Two gripper fingers slide along this rail on rows of six 2 mm balls. Take the centre of its seat on the aluminium body as datum, x along the travel, y rearward, z up: the balls run at y = -5.2, z = ±4.3, between the rail and sliders 8 mm wide whose backs are at y = -3.6. M2.5 screws reach 3 mm in from the body at x = ±16.25, z = ±7.25, and 3 mm dowels stand out 2.8 mm at x = ±17.75. Each finger's 5.5 mm drive pin passes through to the body, and the rail must stop it at x = 5 when closing and leave it free at x = 9. One finger can bring a couple of 2.64 N m about z. M2.5 screws with 4.5 mm heads, and their driver, pass the rail from the front at x = ±8, z = ±13.7. The furnace cools in air; 1,500 a year.

The balls need hard tracks, and the furnace needs a steel that hardens in air, so the rail is stainless 420 at 55 HRC. It is milled from flat bar, hardened, then ground on its back, in the dowel openings and along both tracks.

With six balls closed up in each of two rows, the end ball carries 2,640 x 5/140 / cos 45° = 133 N. Gothic arches of 1.04 mm radius hold it at four points.

The channel is 9.2 mm wide, 0.6 mm clear of the slider on each side. Its floor is 3.3 mm thick and covers the 2.8 mm dowels. One dowel has a round hole and the other a slot, so that the aluminium body can grow.

Each window's inner end is at x = 2.25, where it meets the pin's 2.75 mm radius at x = 5. The outer end leaves 0.4 mm spare. A 1.6 mm pad lies under the rail, down to z = -11.4: 0.05 mm clear of the passing screw heads, which are still loose there, and well clear of the driver.

CAD program (FreeCAD, mm):

```python
"""Guide rail."""

import FreeCAD as App
import Part
from FreeCAD import Vector
from math import cos, radians, sin, sqrt, tan

EDGE = 0.2
LEAD_IN = 0.3
DRILL_POINT = 140
M2_5 = (2.5, 0.45, 2.05)
PIVOT_X = 7
FINGER_STROKE = 4
DOWEL_D = 3
DOWEL_PITCH = 35.5
RAIL_SCREW_X, RAIL_SCREW_Z = 16.25, 7.25
RAIL_L, RAIL_T, RAIL_H, RAIL_CHAMFER = 41, 7, 19.6, 0.7
CHANNEL_W, FLOOR_T, FLOOR_R = 9.2, 3.3, 0.5
PAD_X, PAD_L, PAD_H = -2.4, 24, 1.6  # flush with the lower lip, and clear of the screws that pass under the rail
PAD_ROOT_R = 1.1
MARK_Z, MARK_DEPTH = 7.6, 0.3
RAIL_THREAD, RAIL_DRILL = 3.8, 4.6
DOWEL_PLAY, DOWEL_SLOT_L = 0.03, 3.6  # the right dowel locates the rail; the left one, in a slot, only clocks it
BALL_D = 2
RACE_Y, RACE_Z = -5.2, 4.3
ARCH_R, CONTACT_ANGLE = 0.52 * BALL_D, 45  # Gothic arches; at the worst load an end ball carries under half of its ISO 14728-2 static rating at 55 HRC
PIN_HEAD_D = 5.5
OVERTRAVEL = 0.4  # a bumper on the gripper's piston, not the window, ends the opening stroke
WINDOW_X, WINDOW_L, WINDOW_W = PIVOT_X + OVERTRAVEL / 2, FINGER_STROKE + PIN_HEAD_D + OVERTRAVEL, 6
REARWARD = App.Rotation(Vector(1, 0, 0), -90)


def blind_hole(d, depth, drill_d, drill_depth, chamfer=EDGE):
    """A tapped or reamed blind hole from z = 0 down, with its pilot hole and the drill's point."""
    r, pilot = d / 2, drill_d / 2
    point = drill_depth + pilot / tan(radians(DRILL_POINT / 2))
    profile = [(0, 0), (0, -point), (pilot, -drill_depth), (pilot, -depth), (r, -depth), (r, -chamfer), (r + chamfer, 0), (0, 0)]
    face = Part.Face(Part.makePolygon([Vector(x, 0, z) for x, z in profile]))
    return face.revolve(Vector(0, 0, 0), Vector(0, 0, 1), 360)


def raceways():
    """Both tracks seen along the rail, about the point between them: two Gothic arches hold each ball at four points."""
    offset = (ARCH_R - BALL_D / 2) * cos(radians(CONTACT_ANGLE))
    tip = sqrt(ARCH_R**2 - offset**2) - offset

    def polar(r, angle):
        return Vector(0, r * cos(radians(angle)), r * sin(radians(angle)))

    arcs = [
        Part.Arc(polar(tip, a), polar(BALL_D / 2, a + CONTACT_ANGLE), polar(tip, a + 90)).toShape()
        for a in (0, 90, 180, 270)
    ]
    track = Part.Face(Part.Wire(arcs))
    return [track.translated(Vector(0, 0, z)) for z in (-RACE_Z, RACE_Z)]


def rail_outline():
    """The rail with the pad on its underside, seen from the front."""
    x, z, c, r = RAIL_L / 2, RAIL_H / 2, RAIL_CHAMFER, PAD_ROOT_R
    left, right, bottom = PAD_X - PAD_L / 2, PAD_X + PAD_L / 2, -RAIL_H / 2 - PAD_H
    m = r * (1 - cos(radians(45)))
    body = Part.makePolygon([
        Vector(right + r, 0, -z),
        Vector(x - c, 0, -z),
        Vector(x, 0, -z + c),
        Vector(x, 0, z - c),
        Vector(x - c, 0, z),
        Vector(-x + c, 0, z),
        Vector(-x, 0, z - c),
        Vector(-x, 0, -z + c),
        Vector(-x + c, 0, -z),
        Vector(left - r, 0, -z),
    ])
    left_root = Part.Arc(Vector(left - r, 0, -z), Vector(left - m, 0, -z - m), Vector(left, 0, -z - r)).toShape()
    pad = Part.makePolygon([
        Vector(left, 0, -z - r),
        Vector(left, 0, bottom),
        Vector(right, 0, bottom),
        Vector(right, 0, -z - r),
    ])
    right_root = Part.Arc(Vector(right, 0, -z - r), Vector(right + m, 0, -z - m), Vector(right + r, 0, -z)).toShape()
    return Part.Face(Part.Wire(body.Edges + [left_root] + pad.Edges + [right_root]))


def floor_slot(x, length, width):
    """A slot along x through the floor of the rail, centred at x."""
    r, c = width / 2, (length - width) / 2
    a, b = Vector(x - c, 0, -r), Vector(x + c, 0, -r)
    d, e = Vector(x + c, 0, r), Vector(x - c, 0, r)
    wire = Part.Wire([
        Part.LineSegment(a, b).toShape(),
        Part.Arc(b, Vector(x + length / 2, 0, 0), d).toShape(),
        Part.LineSegment(d, e).toShape(),
        Part.Arc(e, Vector(x - length / 2, 0, 0), a).toShape(),
    ])
    return Part.Face(wire).extrude(Vector(0, -FLOOR_T, 0))


def v_groove(z, depth):
    """A square bar on its corner, to cut a 90 degree groove along the front of the rail."""
    x, y = -RAIL_L / 2, -RAIL_T
    points = [Vector(x, y + depth, z), Vector(x, y, z + depth), Vector(x, y - depth, z), Vector(x, y, z - depth)]
    return Part.Face(Part.makePolygon(points + points[:1])).extrude(Vector(RAIL_L, 0, 0))


outline, tracks = rail_outline(), raceways()
screw_hole = blind_hole(M2_5[0], RAIL_THREAD, M2_5[2], RAIL_DRILL)
rail = outline.extrude(Vector(0, -RAIL_T, 0))

# Hole and slot for the dowels
dowel_hole = Part.makeCylinder((DOWEL_D + DOWEL_PLAY) / 2, FLOOR_T, Vector(DOWEL_PITCH / 2, 0, 0), Vector(0, -1, 0))
dowel_slot = floor_slot(-DOWEL_PITCH / 2, DOWEL_SLOT_L, DOWEL_D + DOWEL_PLAY)
rail = rail.cut(dowel_hole).cut(dowel_slot)
rims = [e for e in rail.Edges if e.CenterOfMass.y > -1e-5 or e.CenterOfMass.y < -RAIL_T + 1e-5]
rail = rail.makeChamfer(LEAD_IN, rims)

# Channel with its raceways and eased lips, and the line that marks the datum side
channel = Part.makeBox(
    RAIL_L, 2 * (RAIL_T - FLOOR_T), CHANNEL_W, Vector(-RAIL_L / 2, FLOOR_T - 2 * RAIL_T, -CHANNEL_W / 2)
)
channel = channel.makeFillet(FLOOR_R, [e for e in channel.Edges if abs(e.Length - RAIL_L) < 1e-5])
races = [t.translated(Vector(-RAIL_L / 2, RACE_Y, 0)).extrude(Vector(RAIL_L, 0, 0)) for t in tracks]
lips = [v_groove(z, EDGE) for z in (CHANNEL_W / 2, -CHANNEL_W / 2)]
channel = channel.multiFuse(races + lips).removeSplitter()
rail = rail.cut(channel).cut(v_groove(MARK_Z, MARK_DEPTH))

# Windows for the drive pins: their inner ends stop the closing fingers
for x in (-WINDOW_X, WINDOW_X):
    rail = rail.cut(floor_slot(x, WINDOW_L, WINDOW_W))

# Screw holes in the back
for x in (-RAIL_SCREW_X, RAIL_SCREW_X):
    for z in (-RAIL_SCREW_Z, RAIL_SCREW_Z):
        rail = rail.cut(screw_hole.transformed(App.Placement(Vector(x, 0, z), REARWARD).toMatrix()))

result = rail.removeSplitter()
Part.show(result)
```
